A robot's carrying handle needs a support near its front end. The post stands on a 5 mm see-through deck, and the handle's underside is 67 mm above that deck. The boards below are on show, so it should hide as little as possible.

Datum: the post's axis at the deck's top. An M3 × 12 screw comes up through the deck on that axis. An M3 × 12 bolt comes down on it through a 0.5 mm washer and the 5 mm handle. The handle's front edge lies 6 mm ahead of the axis, and the post mustn't stick out past it. When the robot is snatched up, the post is pulled with 38 N. We need two a year, for indoor use.

Clear acrylic bar hides least, and a post this simple needs only a saw, a drill and a tap. I take 10 mm square bar: it lies flat in the vice, and its front face stays 1 mm behind the handle's edge.

Both ends are tapped M3, 9 mm deep. The screws enter 7 mm from below and 6.5 mm from above, so neither reaches the end of its thread. The drill goes deeper than the thread to give the tap room. Each hole keeps 3.5 mm of wall. A pull of 38 N on the 93 mm² left beside the thread is 0.4 MPa, so the joint depends on careful tapping more than on the section.

The part in build123d (millimetres):

```python
"""Clear post."""

from build123d import *

UPPER_Z = 141
HANDLE_T, HANDLE_Z = 5, 213
CLEAR_POST_W = 10
CLEAR_POST_THREAD = 9
CLEAR_POST_DRILL = 11.5
CLEAR_POST_H = HANDLE_Z - HANDLE_T - UPPER_Z
Z = Vector(0, 0, 1)
UP = (Align.CENTER, Align.CENTER, Align.MIN)
CUT = Mode.SUBTRACT


def rod(start, way, d, length, mode=Mode.ADD):
    with Locations(Plane(start, z_dir=way)):
        Cylinder(d / 2, length, align=UP, mode=mode)


def bore(start, way, d, depth, mouth=0):
    """A hole; mouth is the width of its 45 degree lead-in or countersink."""
    rod(start, way, d, depth, CUT)
    if mouth:
        with Locations(Plane(start, z_dir=way)):
            Cone(d / 2 + mouth, d / 2, mouth, align=UP, mode=CUT)


with BuildPart() as post:
    Box(CLEAR_POST_W, CLEAR_POST_W, CLEAR_POST_H, align=UP)
    for z, way in ((0, Z), (CLEAR_POST_H, -Z)):
        bore((0, 0, z), way, 3, CLEAR_POST_THREAD)
        bore((0, 0, z), way, 2.5, CLEAR_POST_DRILL - 0.75)

result = post.part
```
